This is the lever that a hand squeezes to shut a locking clamp. Its front pivot is the datum, with x rearward and y toward the other handle; positions are for the locked clamp.

- Front pivot: 6 mm rivet through a jaw root 8.3 mm thick.
- Toggle pivot: 6 mm rivet at (28.5, 10), through a link and spacers 8.3 mm thick together. The two pivots push toward each other with 4.6 kN.
- Release lever: 8 mm wide, on a 3 mm spring pin at (80, 0.5). Its toe, 2.5 mm wide, stands on this handle at (42 to 44, 0).
- Opening must stop against the root's rear flank, which runs from (0, -8) to (-6.5, -27.5), after about 67 degrees.
- Hand force up to 300 N, applied 60 to 145 mm behind the datum; a sleeve will cover that length.
- Damp, dusty workshops. 20,000 a year.

The root, link and lever all sit inside this handle, so it is a channel open toward the other handle: 8.5 mm inside, 12.5 mm outside, in 2 mm C45. At the pivots 4.6 kN bears on two walls, 4600 / (2 x 2 x 6) = 192 MPa, which hardened sheet carries.

The back follows the hand in long curves of 110 and 300 mm radius. A straight fold can't make that, so the blank is pressed to shape with 5 mm outer corner radii, then trimmed and pierced through both walls so that the holes line up. The pivot holes are 6.2 mm; the pin's is 3 mm, for a tight fit.

The floor begins 11.5 mm behind the front pivot. Ahead of that the walls form a fork round the root, and the floor's front edge is the opening stop. Between its corner radii the floor is flat across, which gives the lever's toe its seat.

The part in FreeCAD (millimetres):

```python
"""Moving handle."""

import math

import FreeCAD as App
import Part
from FreeCAD import Vector

PIVOT_B = Vector(-10, -41.5)  # moving handle on the moving root
PIVOT_C = Vector(18.5, -31.5)  # link in the moving handle
RIVET_D = 6
PIVOT_HOLE = RIVET_D + 0.2
SHEET, FOLD_R, CHANNEL = 2, 3, 8.5  # thickness, radius inside the folds, width between the walls
WIDTH = CHANNEL + 2 * SHEET
MOVING_BACK = [(-8, -26, 0), (12, -6, 8), (54, 0.8, 110), (106, -16.5, 300), (156, -25, 0)]
FORK_X = 11.5  # where the floor begins; it stops the opening against the root
MOVING_SIDE = [(-8.5, 4.2, 6.6), (26, 17.7, 45), (70, 7.5, 40), (96, -1.2, 20), (110, -12.6, 25), (145, -20.8, 0), (143.5, -30, 0),
               (FORK_X, -12, 0), (FORK_X, -2.4, 2.5), (-4.5, -9, 6.6)]
LEVER_PIVOT = Vector(80, 0.5)
PIN_D = 3


def rounded(corners):
    """A line through corners (x, y, radius); its two ends stay sharp."""
    edges = []
    last = Vector(*corners[0][:2])
    for before, (x, y, r), after in zip(corners, corners[1:], corners[2:]):
        corner = Vector(x, y)
        if not r:
            edges.append(Part.LineSegment(last, corner).toShape())
            last = corner
            continue
        back = (Vector(*before[:2]) - corner).normalize()
        ahead = (Vector(*after[:2]) - corner).normalize()
        half_angle = back.getAngle(ahead) / 2
        reach = r / math.tan(half_angle)
        start = corner + back * reach
        end = corner + ahead * reach
        middle = corner + (back + ahead).normalize() * (r / math.sin(half_angle) - r)
        edges.append(Part.LineSegment(last, start).toShape())
        edges.append(Part.Arc(start, middle, end).toShape())
        last = end
    edges.append(Part.LineSegment(last, Vector(*corners[-1][:2])).toShape())
    return Part.Wire(edges)


def drill(points, d):
    """Pins that cut through holes."""
    return [Part.makeCylinder(d / 2, 60, p - Vector(0, 0, 30)) for p in points]


def channel(back, width, r, deep, inset):
    """The solid form of a pressed channel, to the left of its back line. Inset by the sheet, it is the hollow."""
    (x0, y0, _), (x1, y1, _) = back[:2]
    along = Vector(x1 - x0, y1 - y0, 0).normalize()
    up = Vector(0, 0, 1)
    half = width / 2 - inset
    section = rounded([(deep, half, 0), (inset, half, r - inset), (inset, -half, r - inset), (deep, -half, 0),
                       (deep, half, 0)])
    section.Placement = App.Placement(Vector(x0, y0, 0), App.Rotation(up.cross(along), up, along, "ZXY"))
    return rounded(back).makePipeShell([section], True, False)


def moving_form(inset=0):
    return channel(MOVING_BACK, WIDTH, FOLD_R + SHEET, 60, inset)


# the outline starts and ends at the sharp corner at the tip
outline = rounded(MOVING_SIDE[5:] + MOVING_SIDE[:6])
outline.translate(Vector(0, 0, -WIDTH))
side = Part.Face(outline).extrude(Vector(0, 0, 2 * WIDTH))

handle = moving_form().common(side).cut(moving_form(SHEET))
handle = handle.cut(drill([Vector(0, 0, 0), PIVOT_C - PIVOT_B], PIVOT_HOLE) + drill([LEVER_PIVOT], PIN_D))

result = handle.removeSplitter()
Part.show(result)
```
